- In a layer gripper, two of these press on opposite sides of a carton layer and lift it.
- Layer: 1,000 mm long on the pressed side, up to 50 kg, cartons at least 250 mm high.
- Behind each sits the plate of an air cylinder, 65.5 × 63.5 mm, at mid-length. It has four M6 threads on Ø42, in a square, 12 mm deep.
- In front, a 5 mm rubber pad is glued on over the whole face. It has holes for the screw heads.
- Cylinder force: up to 1,180 N, spread along the layer.
- The pressure should stay fairly even out to the end cartons.
- The gripper's mass counts against the robot's payload.
- 300 a year.

One cylinder pushes in the middle, and the cartons push back along a metre. Bending of the two free arms therefore sets the section.

Flat 6061-T6 bar, 45 × 25 mm, is sawn to 1,120 mm, which reaches 60 mm past the layer at each end. Each arm carries 1.18 N/mm over 500 mm. It bends back 1.18 × 500⁴ / (8 × 70,000 × 58,600) = 2.2 mm at the layer's end. The rubber pad hardly evens that out: under 1.18 / 45 = 0.026 N/mm² it gives less than 0.1 mm. The cartons' own walls have to give the 2.2 mm at each bar. Stiff cartons may not, so the grip on the end cartons is still to be tried with the stiffest ones. At half the thickness it would be eight times as much, about 18 mm, and the end cartons would hang loose.

Stress stays below 60 MPa even beside the screw holes. The bar weighs about 3.4 kg.

Four M6 screws sit in counterbores, 11 mm wide and 10 mm deep. Their heads end 4 mm below the face and can't touch a carton. After sawing, the bar is only drilled and counterbored.

The model, in CadQuery:

```python
"""Centring bar."""

import math
import cadquery as cq

CLEAR = {3: 3.4, 4: 4.5, 5: 5.5, 6: 6.6, 8: 9, 10: 11, 12: 13.5, 16: 17.5, 20: 22, 24: 26}
BAR_LONG = 1120
BAR_HIGH = 45
BAR_THICK = 25


def polar(r, angle):
    return r * math.cos(math.radians(angle)), r * math.sin(math.radians(angle))


def ring(d, count, start=None):
    """Points on a bolt circle; they straddle the x axis unless a start angle is given."""
    return [polar(d / 2, (180 / count if start is None else start) + 360 * k / count) for k in range(count)]


BAR_SCREWS = ring(42, 4)
BAR_COUNTERBORE = (11, 10)

bar = (
    cq.Workplane("XY")
    .box(BAR_LONG, BAR_HIGH, BAR_THICK, centered=(True, True, False))
    .faces(">Z")
    .workplane(origin=(0, 0, BAR_THICK))
    .pushPoints(BAR_SCREWS)
    .cboreHole(CLEAR[6], BAR_COUNTERBORE[0], BAR_COUNTERBORE[1])
)

result = bar
```
